We need the rear closure of a plug-in power supply: it holds the fan and lets a card edge out to a socket. x runs from the case's left side, y back from its front, z up from its underside.

The fan is 40 mm square and 28 mm deep, centred at x = 21.2, z = 20, with its rear face at y = 257 and holes on a 32 mm square. It draws 1.7 l/s through this panel; keep fingers out. The fan's screws are 3.9 mm thread-forming ones, with undercut countersunk heads 5.5 mm wide and 0.75 mm thick. The case ends at y = 258; its floor and cover are cut away for the fan, left of x = 41.4 and behind y = 228.8.

The board ends at y = 243. Its 35 mm wide edge, centred at x = 67.5 and lying at z = 6 to 7.6, runs on to y = 257. The socket comes forward to y = 245.5 around it.

Fixings are M3: up through the floor (top at z = 1) at x = 55 and 82, y = 239, and through the right wall at y = 234, z = 34.5, where the innermost sheet's face is at x = 92.9. The cover's underside is at z = 39. Quantity: 100,000 a year.

Fan and socket want the closure at two depths, so I bend one sheet into a step. It is 1 mm galvanised steel DX51D from a progressive die. The grille lies at the very rear, y = 257 to 258. A web at x = 43 leads forward to a bulkhead at y = 244 to 245, which leaves the socket its recess.

The grille has hexagons 4.9 mm across flats at 6 mm pitch inside a 37 mm circle. Away from the rim it is two-thirds open. Four countersinks on the 32 mm square keep the fan screws flush with the case's end.

The card slot leaves 1 mm beside the edge, 1.6 mm under it and 2 mm over it, so the panel slides on from behind after the board is fixed. A foot bent forward onto the floor takes two screws, and a flange along the right wall takes the third. All three threads are extruded collars, so no nut has to be held inside.

CAD program (FreeCAD, mm):

```python
"""Rear panel. Grille, web and bulkhead, screwed to the floor by a foot and to the right wall by a side flange."""

import math

import FreeCAD as App
import Part
from FreeCAD import Vector

WIDTH, HEIGHT, LENGTH = 95, 40, 258
T = 1
LAP = 0.1
CORNER = 0.5  # corners of stamped outlines
WALL_TOP = HEIGHT - T
M3, SINK_D, SINK_HOLE, COLLAR_H = 3, 5.5, 4.3, 1
SIDE_Z, RIGHT_YS = 34.5, (46, 234)
REAR_SCREWS = [(55, 239), (82, 239)]
FAN = 40
FAN_PITCH = 32
FAN_X = 21.2
WEB_X, BULKHEAD_Y, FOOT, SIDE_Y = 43, 244, (45, 90.3, 234.5), 228
GRILLE_D, GRILLE_AF, GRILLE_PITCH = 37, 4.9, 6
EDGE_ROOM = (1, 1.6, 2)  # beside, under and over the card edge
BOARD_T = 1.6
BOARD_Z = 6
BOARD_TOP = BOARD_Z + BOARD_T
EDGE_X = 67.5
EDGE_W = 35


def block(x0, x1, y0, y1, z0, z1):
    return Part.makeBox(x1 - x0, y1 - y0, z1 - z0, Vector(x0, y0, z0))


def bent(corners, along):
    """A bent sheet, from the square corners of its section and their radii; the first corner is sharp."""
    first = last = corners[0][0]
    edges = []
    for (before, _), (corner, radius), (after, _) in zip(corners, corners[1:], corners[2:] + corners[:1]):
        start = corner + (before - corner).normalize() * radius
        edges.append(Part.LineSegment(last, start).toShape())
        last = start
        if radius:
            last = corner + (after - corner).normalize() * radius
            centre = start + last - corner
            middle = centre + (corner - centre).normalize() * radius
            edges.append(Part.Arc(start, middle, last).toShape())
    edges.append(Part.LineSegment(last, first).toShape())
    return Part.Face(Part.Wire(edges)).extrude(along)


PANEL_SCREW = (RIGHT_YS[1], SIDE_Z)  # it passes through the cover into the rear panel


def tapped(sheet, screws, up):
    """The sheet with a tapped collar for each screw, standing up from its seat."""
    reach = COLLAR_H + T / 2
    collars = [Part.makeCylinder((M3 + T) / 2, COLLAR_H, p, up) for p in screws]
    bores = [Part.makeCylinder(M3 / 2, 2 * reach, p - up * reach, up) for p in screws]
    return sheet.fuse(collars).cut(bores)


def grille(centre):
    """Hexagonal vents within a circle, to cut through the sheet behind the centre."""
    centres = [
        (k * 0.866 * GRILLE_PITCH, (i + k / 2) * GRILLE_PITCH)
        for i in range(-4, 5)
        for k in range(-3, 4)
    ]
    centres = [p for p in centres if math.hypot(*p) < GRILLE_D / 2]
    radius = GRILLE_AF / math.cos(math.radians(30)) / 2
    vents = []
    for up, across in centres:
        points = [
            centre + Vector(across + radius * math.sin(a), 0, up + radius * math.cos(a))
            for a in (math.radians(60 * n) for n in range(6))
        ]
        hexagon = Part.Face(Part.makePolygon(points + points[:1]))
        vents.append(hexagon.extrude(Vector(0, -T, 0)))
    disc = Part.makeCylinder(GRILLE_D / 2, T, centre - Vector(0, T, 0), Vector(0, 1, 0))
    disc = disc.rotated(centre, Vector(0, 1, 0), 90)  # keeps the seam between vents
    return Part.makeCompound(vents).common(disc)


back, wall, side = LENGTH - T / 2, BULKHEAD_Y + T / 2, WIDTH - 2.5 * T - 2 * LAP
left, (foot_left, foot_right, toe), (beside, below, above) = FAN_X - FAN / 2, FOOT, EDGE_ROOM

# Back, web, bulkhead and side flange, bent from one sheet
panel = bent(
    [
        (Vector(left, LENGTH, T), 0),
        (Vector(WEB_X + T / 2, LENGTH, T), 2 * T),
        (Vector(WEB_X + T / 2, wall + T / 2, T), T),
        (Vector(side + T / 2, wall + T / 2, T), 2 * T),
        (Vector(side + T / 2, SIDE_Y, T), 0),
        (Vector(side - T / 2, SIDE_Y, T), 0),
        (Vector(side - T / 2, BULKHEAD_Y, T), T),
        (Vector(WEB_X - T / 2, BULKHEAD_Y, T), 2 * T),
        (Vector(WEB_X - T / 2, LENGTH - T, T), T),
        (Vector(left, LENGTH - T, T), 0),
    ],
    Vector(0, 0, WALL_TOP - T),
)
panel = panel.fuse(block(left, left + FAN - 1.5, LENGTH - T, LENGTH, 0.4, HEIGHT - 0.4))
panel = panel.cut(block(WEB_X - T, WIDTH, SIDE_Y, BULKHEAD_Y + 3 * T, 0, 3.6 * T))
panel = panel.cut(block(foot_right, WIDTH, SIDE_Y, LENGTH, WALL_TOP - 1.4, HEIGHT))

# Foot, bent forward from the bulkhead
foot = bent(
    [
        (Vector(foot_left, toe, T), 0),
        (Vector(foot_left, wall + T / 2, T), 2 * T),
        (Vector(foot_left, wall + T / 2, BOARD_Z), 0),
        (Vector(foot_left, BULKHEAD_Y, BOARD_Z), 0),
        (Vector(foot_left, BULKHEAD_Y, 2 * T), T),
        (Vector(foot_left, toe, 2 * T), 0),
    ],
    Vector(foot_right - foot_left, 0, 0),
)

# Opening for the card edge
edge_left, edge_right = EDGE_X - EDGE_W / 2 - beside, EDGE_X + EDGE_W / 2 + beside
edge_bottom, edge_top = BOARD_Z - below, BOARD_TOP + above
panel = panel.fuse(foot).cut(block(edge_left, edge_right, BULKHEAD_Y, LENGTH, edge_bottom, edge_top))
panel = panel.removeSplitter()

# The square corners of the stamped outline, each at the middle of its edge
corners = [
    (left, back, 0.4),
    (left, back, HEIGHT - 0.4),
    (WEB_X, BULKHEAD_Y + 3 * T, T),
    (foot_right, wall, WALL_TOP),
    (side, SIDE_Y, 3.6 * T),
    (side, SIDE_Y, WALL_TOP - 1.4),
    (foot_left, toe, 1.5 * T),
    (foot_right, toe, 1.5 * T),
] + [(x, wall, z) for x in (edge_left, edge_right) for z in (edge_bottom, edge_top)]
panel = panel.makeFillet(
    CORNER,
    [e for e in panel.Edges if any((e.CenterOfMass - Vector(*p)).Length < 1e-3 for p in corners)],
)

# Fan screws and grille
fan_centre = Vector(FAN_X, LENGTH, FAN / 2)
outward = Vector(0, 1, 0)
for dx in (-FAN_PITCH / 2, FAN_PITCH / 2):
    for dz in (-FAN_PITCH / 2, FAN_PITCH / 2):
        screw = fan_centre + Vector(dx, 0, dz)
        hole = Part.makeCylinder(SINK_HOLE / 2, T, screw - outward * T, outward)
        sink = Part.makeCone(0, SINK_D / 2, SINK_D / 2, screw - outward * (SINK_D / 2), outward)
        panel = panel.cut(hole.fuse(sink))
panel = panel.cut(grille(fan_centre))

panel = tapped(panel, [Vector(x, y, 2 * T) for x, y in REAR_SCREWS], Vector(0, 0, 1))
screw_y, screw_z = PANEL_SCREW
result = tapped(panel, [Vector(side - T / 2, screw_y, screw_z)], Vector(-1, 0, 0)).removeSplitter()
Part.show(result)
```
